- Holds the inner end of a balancer's spiral spring and carries the rope drum, which turns on it. It turns itself only when a worm sets the load.
- Datum: its axis, y rearward from the cover joint (mm).
- Bearings: bush Ø10, y −6.5 to 3.5; aluminium bore Ø12, y 150.2 to 160.
- Arbor: bore 16, y 3.9 to 61.8; key 5 × 5 × 22 centred at y 32.5.
- Drum: two Ø18 bushes, y 62 to 126 over their flanges, then a 1.5 washer.
- Worm: one start, module 1.5, pitch Ø18, lead angle 4.8°, 21.5 off axis at y 142; 16 turns per spindle turn; pocket Ø30.
- Dial: 69 internal teeth, module 0.6, 17.4 off axis, y −16 to −12; 3.35 spindle turns move it 192°.
- Load: 10.8 N m; in a fall arrest, an estimated 3.3 kN sideways at y 20, through the drum, plus rope pull.
- Drum and arbor go on from the front. 8,000 a year.

Drum and arbor go on from the front, so the diameters rise toward the rear: 10, 16 and 18 mm, then the worm wheel. The shoulder at y 61.8 stops the arbor, and the wheel's front face backs the drum's washer.

Both gears are cut in the shaft. The wheel's 16 teeth carry 10.8 N m / 12 mm = 900 N. Their root, 21.2 mm, stands above the 18 mm axle, so the hob runs out freely. The pinion needs 11 teeth to move the dial 192° in 3.35 turns. Its 8.2 mm tip passes through the 10 mm bush, and a 5.5 mm neck behind it clears the hob.

I turn it from 16MnCr5, hob it, case harden it behind the neck and grind the journals: the worm needs hard flanks, while the shaft needs a tough core for the arrest. Bending then reaches an estimated 680 MPa, which leaves little margin and must be tested. It peaks at the shoulder at y 61.8, where a sharp inner corner could start a crack in the hard case, so that corner has a 0.3 mm radius. I'm asking the arbor's designer for a 0.4 mm chamfer at the rear end of its bore, to clear the radius. The axle's own chamfer there is only 0.2 mm, which leaves the arbor a ring 0.38 mm wide to stop against.

The rear journal runs straight in aluminium, since it moves only during setting.

The part in CadQuery (millimetres):

```python
"""Spindle."""

from math import acos, asin, cos, degrees, pi, radians, sin, tan
import cadquery as cq

DIAL_MODULE = 0.6
PINION_TEETH = 11
DIAL_SHIFT = 0.4
MODULE, WHEEL_TEETH, WHEEL_SHIFT, WORM_PITCH_D, BACKLASH = 1.5, 16, 0.3, 18, 0.1
LEAD_ANGLE = degrees(asin(MODULE / WORM_PITCH_D))
WORM_LEAD = pi * MODULE / cos(radians(LEAD_ANGLE))
WORM_Y = 142
SPINDLE = {"pinion": (8.2, -15, -11.5), "neck": (5.5, -11.5, -3), "front": (9.96, -3, 3.9), "seat": (15.96, 3.9, 61.8),
           "axle": (17.96, 61.8, 127.7), "wheel": (27.9, 127.7, 150), "rear": (11.95, 150, 160)}  # diameter, from, to
TAIL_CHAMFER = 1.3
AXLE_CHAMFER, CORNER_R = 0.2, 0.3  # at the shoulder that stops the arbor
KEY_W = 5
KEY_L = 22
KEY_SEAT = 4.98
KEY_FLOOR = 5
SPRING_Y = 32.5


def front(y):
    """The plane at depth y, seen from the front."""
    return cq.Workplane("XZ", origin=(0, y, 0))


def polar(r, angle):
    return r * cos(radians(angle)), r * sin(radians(angle))


def gear(sketch, module, teeth, shift, backlash, root, tip, rotation):
    """Involute teeth of 20 degrees, the first at the angle rotation; the root lies inside the base circle."""
    pitch, pressure = module * teeth / 2, radians(20)
    base, involute = pitch * cos(pressure), lambda a: tan(a) - a
    half = (pi / 2 + 2 * shift * tan(pressure) - backlash / module) / teeth + involute(pressure)
    flank = [(r, degrees(half - involute(acos(base / r)))) for r in (base + (tip - base) * (k / 4) ** 1.5 for k in range(5))]
    foot, crest = flank[0][1], flank[-1][1]
    sketch = sketch.moveTo(*polar(root, rotation - foot))
    for middle in (rotation + 360 * k / teeth for k in range(teeth)):
        sketch = (
            sketch.lineTo(*polar(base, middle - foot))
            .spline([polar(r, middle - a) for r, a in flank[1:]], includeCurrent=True)
            .threePointArc(polar(tip, middle), polar(tip, middle + crest))
            .spline([polar(r, middle + a) for r, a in flank[-2::-1]], includeCurrent=True)
            .lineTo(*polar(root, middle + foot))
            .threePointArc(polar(root, middle + 180 / teeth), polar(root, middle + 360 / teeth - foot))
        )
    return sketch.close()


def spindle_profile(steps):
    """The corners of each step. All but the neck and the rear journal are chamfered in front; the wheel and the rear journal are chamfered behind."""
    corners = []
    for name, (d, start, end) in steps.items():
        lead = AXLE_CHAMFER if name == "axle" else 0.5
        first = [(d / 2, start)] if name in ("neck", "rear") else [(d / 2 - lead, start), (d / 2, start + lead)]
        last = {"wheel": 0.5, "rear": TAIL_CHAMFER}.get(name)
        corners += first + ([(d / 2, end - last), (d / 2 - last, end)] if last else [(d / 2, end)])
    return corners


spindle = (
    cq.Workplane("XY")
    .polyline([(0, SPINDLE["pinion"][1]), *spindle_profile(SPINDLE), (0, SPINDLE["rear"][2])])
    .close()
    .revolve(360, (0, 0, 0), (0, 1, 0))
)

# radius in the inner corner of the arbor's shoulder, where arrest bending peaks
d, start, end = SPINDLE["seat"]
reach = d / 2 + CORNER_R
corner = cq.selectors.BoxSelector((-reach, end - CORNER_R, -reach), (reach, end + CORNER_R, reach), boundingbox=True)
spindle = spindle.edges(corner).fillet(CORNER_R)

d, start, end = SPINDLE["pinion"]
pinion_gaps = gear(
    front(end).circle(d), DIAL_MODULE, PINION_TEETH, DIAL_SHIFT, BACKLASH,
    DIAL_MODULE * (PINION_TEETH / 2 + DIAL_SHIFT - 1.25), d / 2 + 0.05, rotation=-90,
).extrude(end - start)
spindle = spindle.cut(pinion_gaps)

d, start, end = SPINDLE["wheel"]
module = WORM_LEAD / pi
twist = degrees(tan(radians(LEAD_ANGLE)) / (module * WHEEL_TEETH / 2))
wheel_gaps = gear(
    front(start).circle(d), module, WHEEL_TEETH, WHEEL_SHIFT, BACKLASH,
    module * (WHEEL_TEETH / 2 + WHEEL_SHIFT - 1.25), d / 2 + 0.1, rotation=twist * (WORM_Y - start),
).twistExtrude(start - end, twist * (end - start), combine=False)
spindle = spindle.cut(wheel_gaps)

key_seat = (
    cq.Workplane(cq.Plane(origin=(-KEY_FLOOR, SPRING_Y, 0), xDir=(0, 1, 0), normal=(-1, 0, 0)))
    .slot2D(KEY_L, KEY_SEAT)
    .extrude(KEY_W)
)
spindle = spindle.cut(key_seat)

result = spindle
```
